At the bow of a submersible, a platform carries the manipulators and shot ballast ahead of the last cross frame. One upright member under each side of the platform holds it up.

Datum: the cross frame's fore face (y = 0, forward positive) and the ground (z = 0).

- Skid tube below: top at z = 100, ending at y = 1200.
- Platform above: underside at z = 330, from y = 0 to 850.
- Bumper tube: 60 mm diameter, underside at z = 270, running forward from y = 860. It needs support over at least 400 mm.
- Two zinc anodes on the inboard face, centred at y = 250 and 600, z = 210. Each has two M10 screws, 110 mm either side of its centre.
- Load at 2 g: 8 kN down at y = 550.
- Frame is welded 316 stainless, in sea water.
- Needed: four a year.

This is a short cantilever from the cross frame, with something to weld to behind, above and below. An upright plate fills the space between skid and platform and needs no other section.

I cut it from 15 mm plate in 316, 230 mm deep at the root. The moment there is 8 kN × 0.55 m = 4.4 kN m, and 15 × 230² / 6 gives 132 cm³, so the stress is 33 MPa. The depth is set by the neighbours, and the thickness leaves room for good fillet welds.

At y = 850 the top edge steps down from 330 to 270 and runs on to y = 1300, so the bumper tube lies on 440 mm of plate. The lower edge leaves the skid at y = 1150 and slopes up to that point, which closes the nose without a loose corner ahead of the skid.

Four holes tapped M10 through the plate take the anodes directly, so no nuts are needed on the outboard face.

The part in build123d (millimetres):

```python
"""Girder, drawn flat: x is the brief's y plus 1600, y is the brief's z, and the thickness runs along z."""

from build123d import *

SIDES = (1, -1)  # fore and aft of an anode's centre
PLATE = 15
FORE_CRADLE = 1600
SKID_D = 100
SKID_FORE = 2800
PLATFORM_TOP = 345
PLATFORM_FORE = 2450
GUARD_D = 60
GUARD_Z = 300
ANODE_Y, ANODE_Z = (1850, 2200), 210


def outline(points, radius=0, mode=Mode.ADD):
    face = Face(Wire.make_polygon(points))
    add(face.fillet_2d(radius, face.vertices()) if radius else face, mode=mode)


def discs(points, d, mode=Mode.ADD):
    with Locations(*points):
        Circle(d / 2, mode=mode)


def holes(points, d):
    discs(points, d, Mode.SUBTRACT)


top = PLATFORM_TOP - PLATE
with BuildPart() as plate:
    with BuildSketch():
        outline([(FORE_CRADLE, SKID_D), (SKID_FORE - 50, SKID_D), (SKID_FORE + 100, GUARD_Z - GUARD_D / 2), (PLATFORM_FORE, GUARD_Z - GUARD_D / 2), (PLATFORM_FORE, top), (FORE_CRADLE, top)])
        holes([(y + k * 110, ANODE_Z) for y in ANODE_Y for k in SIDES], 10)
    extrude(amount=PLATE)

result = plate.part
```
